Behind a cabinet's wall, a frame round the door opening must carry the door's seal and give its locks something to pull on. The cabinet holds electrical units and should keep out dust and splashes. Need: 150 a year.

Datum: the hinge line, the door's mid-height and the wall's outer face.

- Wall: 2 mm steel. The opening runs from -1.5 to 550.5 mm across and 456.5 mm up and down. The upper corner on the lock side is cut at 45° over 233 mm.
- Nuts 8 mm across stand on the wall's inner side, centred 13 mm behind the hinge line.
- The shut door's folded rim ends 15 mm behind the wall's outer face, 1.5 to 3.5 mm inside the door's nominal edge (549 x 910 mm).
- Seal: foam tape 10 x 5 mm, to be squeezed by 30%.
- Two locks sit 43 mm in from the edge. Their cams reach to 4 mm from it, 20.5 mm behind the wall's outer face.

The frame needs a flat land at a set depth, and a rim to reach the wall. A shallow open pan in 2 mm DC01 gives both: a laser-cut ring with its five outer edges folded, 18.5 mm deep.

Its rim is welded to the wall's back. The land's front then lies 18.5 mm behind the wall's outer face. The door's rim stops at 15, so the 5 mm foam is pressed to 3.5, the 30% asked for. The land's back lies at 20.5, where the cams pull.

The rim stands 6 mm outside the door's nominal edge. It lands on solid wall beyond the opening and stays 3 mm clear of the hinge nuts. Inward the land ends 20 mm inside that edge, so each cam overlaps it by 16 mm and the locks' bodies pass freely. The inner corners have an 8 mm radius. Folded and welded, the pan also stiffens the thin wall round the hole.

The rim must be tight too. Legs no longer than their bends would stop short of each other, by 4.2 mm at the three square corners and 3.4 mm at the two blunt ones, and these gaps would lie outside the foam, so splashes would run past the seal to the electrical units. So the rim's legs run on beyond the bends, by 2.5 mm at each end that meets a square corner and 1.3 mm at a blunt one. That leaves seams under 1 mm wide between the legs, and the corners are welded shut down to the land, the small openings between the bends included. The rim is only stitched to the wall, so seam paste closes that joint.

The model, in build123d:

```python
"""Rear door frame, seen from inside the cabinet.

x = 0 is the hinge line and y = 0 the door's mid-height, but y points down.
z = 0 is the land's back, 20.5 behind the wall's outer face; z points into the cabinet, so the rim runs toward -z.
"""

import math
from typing import NamedTuple
from build123d import *

X, Y, Z = Vector(1, 0, 0), Vector(0, 1, 0), Vector(0, 0, 1)
SHEET, BEND_R = 2, 2
FOLD = SHEET + BEND_R
CAB_HALF = 200
DOOR_Z = 762
DOOR_HALF = 455
DOOR_DEEP = 15
DOOR_SEAL_GAP = 3.5
JAMB_OUT = 6
JAMB_IN = 20
JAMB_SEAM = 0.5  # each leg of the rim ends so far before the corner where the legs' inner faces would meet
FRONT_HINGE_X, FRONT_DOOR_W, REAR_HINGE_X, REAR_DOOR_W, REAR_DOOR_CUT = 207, 517, 253, 549, 232
LOCK_IN = 43
LOCK_Y = 251


def outline(points, plane=Plane.XY):
    return plane * Face(Wire.make_polygon([tuple(p) for p in points]))


def fold(a, b, out, up, leg):
    """A square bend and its leg. a to b is where the sheet's outer face ends; it runs on along out, then turns toward up."""
    a, b = Vector(a), Vector(b)
    with BuildSketch(Plane(a, out, out.cross(up)), mode=Mode.PRIVATE) as section:
        with BuildLine():
            RadiusArc((0, 0), (FOLD, FOLD), -FOLD)
            Polyline((FOLD, FOLD), (FOLD, leg), (BEND_R, leg), (BEND_R, FOLD))
            RadiusArc((BEND_R, FOLD), (0, SHEET), BEND_R)
            Line((0, SHEET), (0, 0))
        make_face()
    extrude(section.sketch, (b - a).length, dir=(b - a).normalized())


def inset(points, by):
    """A convex outline, anticlockwise, with every side moved in."""
    points = [Vector(p) for p in points]
    normals = [Z.cross((b - a).normalized()) for a, b in zip(points, points[1:] + points[:1])]
    return [p + (normals[k - 1] + normals[k]) * (by / (1 + normals[k - 1].dot(normals[k]))) for k, p in enumerate(points)]


def pan(points, deep):
    """A sheet whose outer face lies on z = 0, with every edge folded down."""
    flat = inset(points, FOLD)
    extrude(outline(flat), SHEET, dir=-Z)
    for a, b in zip(flat, flat[1:] + flat[:1]):
        way = (b - a).normalized()
        fold(a + way, b - way, way.cross(Z), -Z, deep)


def rectangle(x0, x1, y0, y1):
    return [(x0, y0), (x1, y0), (x1, y1), (x0, y1)]


class Door(NamedTuple):
    name: str
    plane: Plane  # on the wall, amid the hinge line; x toward the locks, z outward
    edge: list
    locks: list  # x, y and the way to the door's edge


FRONT_EDGE = rectangle(0, FRONT_DOOR_W, -DOOR_HALF, DOOR_HALF)
FRONT_LOCKS = [(FRONT_DOOR_W - LOCK_IN, y, 0) for y in (-LOCK_Y, LOCK_Y)]
REAR_EDGE = [(0, -DOOR_HALF), (REAR_DOOR_W, -DOOR_HALF), (REAR_DOOR_W, DOOR_HALF - REAR_DOOR_CUT), (REAR_DOOR_W - REAR_DOOR_CUT, DOOR_HALF), (0, DOOR_HALF)]
TOP_LOCK_Y = 270
REAR_LOCKS = [(REAR_DOOR_W - LOCK_IN, -LOCK_Y, 0), (REAR_DOOR_W + DOOR_HALF - REAR_DOOR_CUT - TOP_LOCK_Y - LOCK_IN * math.sqrt(2), TOP_LOCK_Y, 45)]
DOORS = [Door("lift door", Plane((FRONT_HINGE_X, -CAB_HALF, DOOR_Z), -X, -Y), FRONT_EDGE, FRONT_LOCKS),
         Door("electrics door", Plane((REAR_HINGE_X, -CAB_HALF, DOOR_Z), X, -Y), REAR_EDGE, REAR_LOCKS),
         Door("far door", Plane((FRONT_HINGE_X, CAB_HALF, DOOR_Z), -X, Y), FRONT_EDGE, FRONT_LOCKS)]
CAM_Z = -DOOR_DEEP - DOOR_SEAL_GAP - SHEET
door = DOORS[1]

edge = [(x, -y) for x, y in reversed(door.edge)]
with BuildPart() as part:
    pan(inset(edge, -JAMB_OUT), -CAM_Z - SHEET)
    inner = inset(edge, SHEET - JAMB_OUT)
    for a, b in zip(inner, inner[1:] + inner[:1]):  # the rim's legs run on past the bends; the corners are then welded shut down to the land
        way = (b - a).normalized()
        a, b, out = a + way * JAMB_SEAM, b - way * JAMB_SEAM, way.cross(Z) * SHEET
        extrude(outline([a + out, b + out, b, a], Plane.XY.offset(-FOLD)), -CAM_Z - SHEET - FOLD, dir=-Z)
    with BuildSketch() as opening:
        add(outline(inset(edge, JAMB_IN)))
        fillet(opening.vertices(), 8)
    extrude(amount=-SHEET, mode=Mode.SUBTRACT)

result = part.part
```
